The main switch of an unmanned helicopter sits on the right of its upper body, where the ground crew must find it quickly. A mount is needed between the sloping skin and the switch.

- The skin slopes about 60° from level. A 24 mm hole, square to the skin, is the datum.
- The switch is a standard snap-in rocker: body 19 x 12.7 mm and 11 mm deep, front flange 21 x 15 mm, terminals reaching 17 mm behind the flange.
- The switch's face should stand within 10° of upright, its long side running up and down.
- The body and terminals pass into the skin's hole.
- It must withstand a firm press with a gloved thumb, about 20 N.
- Sun, dust, -5 to +40 °C.
- Twenty a year.

The skin leans too far back for a switch, so the bezel is a wedge that turns the face 25° from the skin, to about 6° from upright. It stands roughly 15 mm proud at the top and 3.5 mm at the bottom.

Its foot is cut to the skin's own curve, less 0.1 mm for adhesive. Printed PA12 gives that foot and the angled opening together, with no tool for 20 pieces.

The face is 26 x 27 mm with 3 mm corners, so it frames the switch's flange on every side. The opening is 12.9 mm wide and 19.2 mm long, 0.2 mm more than the switch's body each way. A length of 18.92 mm would on paper squeeze the ends of the 19 mm body by 0.08 mm, but printing scatters by 0.2 mm or more, so the switch might rattle or not go in at all. Where a print comes out tighter than 12.9 x 19.2 mm, it is filed out to that size.

The switch is held by its clips, which are made to catch behind a panel a millimetre or two thick. Plain end walls would run straight for about 6 mm at the bottom and 15 mm at the top, and give the clips nothing to catch. So each end wall has a recess 1.5 mm deep, starting 1.5 mm behind the face and running down to the foot. The clips catch behind the lip, and 2.4 mm of wall is left outside each recess.

At least 3.9 mm of nylon surrounds the opening at the face, and 2.4 mm at the recesses. Much of it stands over the 24 mm hole: the foot laps the skin by only 1 mm at the sides and 1.2 mm below, but by 2.6 mm above, behind the recess, and by more at the corners. That leaves about 280 mm² to carry a thumb's 20 N, which is under 0.1 MPa.

The model, in CadQuery:

```python
"""Switch bezel, in the helicopter's axes: x forward, y left, z up, with the mast on x = y = 0.

The middle of the skin's 24 mm hole lies at (308, -79.6, 457.8).
"""

import math
import cadquery as cq

GLUE = 0.1  # bond line

SKIN_ROWS = [
    (-1262, 346, (7, 347), (16, 351), (17, 368), (17, 378), (16, 399), (10, 402), (5, 403), 404),
    (-1200, 344, (10, 345), (22, 350), (23, 368), (23, 380), (21, 402), (13, 405), (6, 406), 407),
    (-1100, 342, (13, 343), (27, 349), (28, 368), (28, 382), (26, 405), (16, 408), (8, 409), 410),
    (-1020, 340, (15, 341), (30, 348), (31, 368), (31, 384), (28, 409), (17, 413), (9, 414), 415),
    (-800, 335, (24, 337), (41, 346), (42, 374), (42, 394), (39, 426), (24, 439), (12, 441), 442),
    (-650, 331, (32, 334), (53, 346), (54, 384), (54, 408), (50, 442), (32, 459), (16, 462), 463),
    (-540, 313, (40, 316), (64, 344), (65, 392), (65, 420), (60, 456), (39, 472), (19, 475), 476),
    (-440, 286, (49, 290), (76, 330), (77, 402), (77, 430), (71, 468), (46, 482), (23, 485), 486),
    (-375, 256, (55, 260), (85, 297), (86, 412), (86, 440), (80, 479), (52, 488), (26, 490), 491),
    (-330, 231, (60, 235), (92, 270), (93, 410), (101, 434), (94, 484), (58, 491), (29, 493), 494),
    (-240, 196, (70, 201), (105, 232), (107, 396), (128, 418), (120, 491), (66, 499), (33, 501), 502),
    (-110, 143, (81, 149), (123, 205), (125, 380), (151, 403), (141, 496), (72, 503), (38, 505), 506),
    (0, 102, (89, 108), (136, 184), (138, 364), (163, 387), (151, 496), (76, 504), (42, 506), 507),
    (90, 127, (93, 133), (142, 168), (144, 351), (169, 373), (156, 493), (80, 502), (46, 504), 505),
    (180, 164, (94, 169), (143, 183), (145, 338), (168, 360), (155, 482), (88, 492), (52, 495), 497),
    (250, 188, (92, 192), (140, 199), (142, 328), (162, 350), (149, 457), (92, 469), (60, 486), 489),
    (310, 205, (86, 208), (132, 212), (134, 318), (152, 338), (139, 423), (93, 435), (66, 480), 484),
    (365, 209, (78, 212), (121, 216), (123, 308), (139, 327), (128, 391), (95, 401), (75, 467), 478),
    (420, 210, (68, 213), (107, 217), (109, 295), (123, 313), (113, 361), (89, 369), (73, 413), 438),
    (463, 210, (60, 213), (95, 217), (97, 264), (110, 281), (101, 338), (80, 346), (67, 377), 401),
    (500, 210, (53, 213), (86, 217), (90, 228), (98, 237), (90, 318), (71, 326), (59, 349), 369),
    (560, 210, (44, 213), (74, 217), (77, 227), (78, 237), (72, 285), (56, 293), (43, 307), 318),
    (610, 210, (35, 213), (59, 217), (61, 226), (61, 235), (55, 259), (40, 266), (28, 271), 274),
    (630, 211, (31, 213), (51, 216), (53, 224), (53, 232), (49, 248), (35, 252), (22, 254), 255),
]
SKIN_BLENDS = (26, 12, 16, 9, 26, 16, 18)  # how far each corner's blend runs along its two panels
SKIN_STATIONS = [*range(-1262, -660, 40), -626, -594, -566, *range(-540, -290, 20), -276, *range(-250, 240, 30), 256, 278, *range(296, 620, 16), 630]


def faired(xs, values, x):
    """The value at x on a fair curve through the rows, which never overshoots them."""
    k = min(max(sum(a <= x for a in xs) - 1, 0), len(xs) - 2)
    rate = lambda i: (values[i + 1] - values[i]) / (xs[i + 1] - xs[i])
    slope = lambda i: rate(0) if i == 0 else rate(i - 1) if i == len(xs) - 1 else 2 * rate(i - 1) * rate(i) / (rate(i - 1) + rate(i)) if rate(i - 1) * rate(i) > 0 else 0
    h = xs[k + 1] - xs[k]
    t = (x - xs[k]) / h
    return (1 + 2 * t) * (1 - t) ** 2 * values[k] + t * (1 - t) ** 2 * h * slope(k) + t * t * (3 - 2 * t) * values[k + 1] + t * t * (t - 1) * h * slope(k + 1)


def skin_corners(x):
    """Keel, then the start, corner and end of each blend, then roof, as y + iz."""
    xs = [r[0] for r in SKIN_ROWS]
    rows = [((0, r[1]), *r[2:-1], (0, r[-1])) for r in SKIN_ROWS]
    p = [complex(*(faired(xs, [r[i][j] for r in rows], x) for j in (0, 1))) for i in range(9)]
    toward = lambda a, b, reach: a + (b - a) / abs(b - a) / math.hypot(1 / reach, 2.2 / abs(b - a))
    return [p[0], *(q for i, reach in enumerate(SKIN_BLENDS, 1) for q in (toward(p[i], p[i - 1], reach), p[i], toward(p[i], p[i + 1], reach))), p[8]]


def skin_section(x, depth=0.0, seam=0.0):
    """The left half section at x, lying depth under the skin and closed at y = seam."""
    p, ahead = skin_corners(x), skin_corners(x + 0.01)
    out = []
    for i, q in enumerate(p):
        ways = [(b - a) / abs(b - a) * 1j for a, b in zip(p[max(i - 1, 0):i + 1], p[max(i, 1):i + 2])]
        n = sum(ways) / abs(sum(ways))
        lean = ((ahead[i] - q) * n.conjugate()).real / 0.01
        out.append(q + n * depth * math.hypot(1, lean) / (n * ways[0].conjugate()).real)
    for end, nxt in ((0, 1), (-1, -2)):
        out[end] += (out[nxt] - out[end]) * (seam - out[end].real) / (out[nxt] - out[end]).real
    v = [cq.Vector(x, q.real, q.imag) for q in out]
    edges = []
    for i in range(0, len(v) - 1, 3):
        edges.append(cq.Edge.makeLine(v[i], v[i + 1]))
        if i + 3 < len(v):
            edges.append(cq.Edge.makeBezier(v[i + 1:i + 4]))
    edges.append(cq.Edge.makeLine(v[-1], v[0]))
    return cq.Wire.assembleEdges(edges)


def stations(x, reach):
    first = sum(s <= x - reach for s in SKIN_STATIONS) - 3
    last = sum(s <= x + reach for s in SKIN_STATIONS) + 3
    return SKIN_STATIONS[max(first, 0):last]


def skin(depth, middle, reach, seam=-2.0):
    """The left half of the body as a solid, depth under the skin, as far as reach from x = middle."""
    return cq.Solid.makeLoft([skin_section(x, depth, seam) for x in stations(middle, reach)])


HUMP = 6  # its place among the panels between the blends, with the belly as 0


def on_skin(x, panel, share=0.5, side=1):
    """A place on the flat of a panel: z stands out of the skin and x points ahead. side 1 is left, -1 right."""
    def point(at, t):
        a, b = skin_corners(at)[3 * panel:3 * panel + 2]
        return cq.Vector(at, side * (a + (b - a) * t).real, (a + (b - a) * t).imag)
    here = point(x, share)
    out = (point(x, share + 0.1) - here).cross(point(x + 1, share) - here).normalized() * side
    return cq.Location(cq.Plane(here, cq.Vector(1, 0, 0) - out * out.x, out))


SWITCH = (308, HUMP, 0.5)
SWITCH_FACE = on_skin(*SWITCH, -1) * cq.Location((0, 0, 0), (1, 0, 0), 25) * cq.Location((0, 1.5, 9.5))  # it stands nearly upright on the hump


def make_switch_bezel():
    body = skin(-GLUE, SWITCH[0], 20).mirror("XZ")
    bezel = (
        cq.Workplane("XY")
        .rect(26, 27)
        .extrude(-30)
        .edges("|Z")
        .fillet(3)
        .cut(cq.Workplane("XY", origin=(0, 0, -20)).rect(12.9, 19.2).extrude(21))  # for a 19 x 12.7 rocker switch
        .cut(cq.Workplane("XY", origin=(0, 0, -20)).rect(12.9, 22.2).extrude(18.5))  # its clips catch behind the lip that this leaves at each end
    )
    return cq.Workplane(obj=bezel.val().moved(SWITCH_FACE)).cut(cq.Workplane(obj=body))


result = make_switch_bezel()
```
